- Where it sits: inside the foot of a golf trolley's folding mast, a flat oval tube 40 × 20 mm with 2 mm wall. Datum: the tube's lower end.
- What it does: stops two clamping screws from crushing the tube, and carries the screw that sets the mast's upright position.
- Clamping screws: M6, through the 20 mm thickness into a threaded part outside the tube, on the centre line at 33 and 71 mm.
- Stop screw: M8 × 16, parallel to them at 16 mm, adjusted from outside.
- Load on the stop screw: a user leaning on the handle gives 78 N m about a pivot at 52 mm, so 2.15 kN.
- Room: an end plug fills the first 8 mm; a cable enters by a 7 mm side hole centred at 85 mm.
- Damp inside. 3,000 a year.

The block must support the tube's flat walls from inside and still slide in. Its thickness is 15.7 mm in a 16 mm space, so the walls close only 0.3 mm before they bear on it. It is 26.8 mm wide, with rounded corners and a groove of 4.5 mm radius along each edge.

The section is the same all along, so it is extruded in 6063 and sawn to 70 mm. It fills the tube from 8 to 78 mm, from the plug to just below the cable hole, with both clamping screws inside its length.

The stop screw's M8 thread goes through the full 15.7 mm. The screw stands 3 mm out of the block, past the tube's wall to its stop, so 13 mm of it engages, over one and a half diameters. At 2.15 kN the thread shear is below 10 MPa, so plain aluminium needs no insert. The clamping holes are 6.6 mm clearance, since those screws thread into the part outside the mast. Tumbling takes off the burrs, and it is left uncoated.

The model, in FreeCAD:

```python
"""Mast filler. Keeps the clamping screws from crushing the tube, and carries the stop screw.

The origin is the block's middle, 43 mm above the tube's lower end; x runs down the tube and y through its thickness.
"""

import FreeCAD as App
import Part
from FreeCAD import Vector

OVAL_THICK = 20
OVAL_WALL = 2
MAST_TAIL = 52
PLUG_DEPTH = 8
FILLER_WIDTH, FILLER_PLAY, FILLER_LENGTH = 28, 0.3, 70
YOKE_SCREW_Z = 19
STOP_AT = 16
BOTH = (1, -1)


def drilled(bores):
    """What the drills and taps take away; threads are plain, at the major diameter."""
    return [
        Part.makeCylinder(d / 2, FILLER_THICK + 2, Vector(x, -FILLER_THICK / 2 - 1, 0), Vector(0, 1, 0))
        for x, d in bores
    ]


FILLER_THICK = OVAL_THICK - 2 * OVAL_WALL - FILLER_PLAY
FILLER_AT = PLUG_DEPTH + FILLER_LENGTH / 2
FILLER_BORES = [(FILLER_AT - MAST_TAIL + side * YOKE_SCREW_Z, 6.6) for side in BOTH]
FILLER_BORES += [(FILLER_AT - STOP_AT, 8)]


def filler_block():
    corner = Vector(-FILLER_LENGTH / 2, -FILLER_THICK / 2, -FILLER_WIDTH / 2)
    block = Part.makeBox(FILLER_LENGTH, FILLER_THICK, FILLER_WIDTH, corner)
    long_edges = [e for e in block.Edges if abs(e.Length - FILLER_LENGTH) < 0.001]
    block = block.makeFillet(6, long_edges)
    grooves = [
        Part.makeCylinder(4.5, FILLER_LENGTH + 2, Vector(-FILLER_LENGTH / 2 - 1, 0, side * FILLER_WIDTH / 2), Vector(1, 0, 0))
        for side in BOTH
    ]
    return block.cut(grooves)


filler = filler_block().cut(drilled(FILLER_BORES))

result = filler.removeSplitter()
Part.show(result)
```
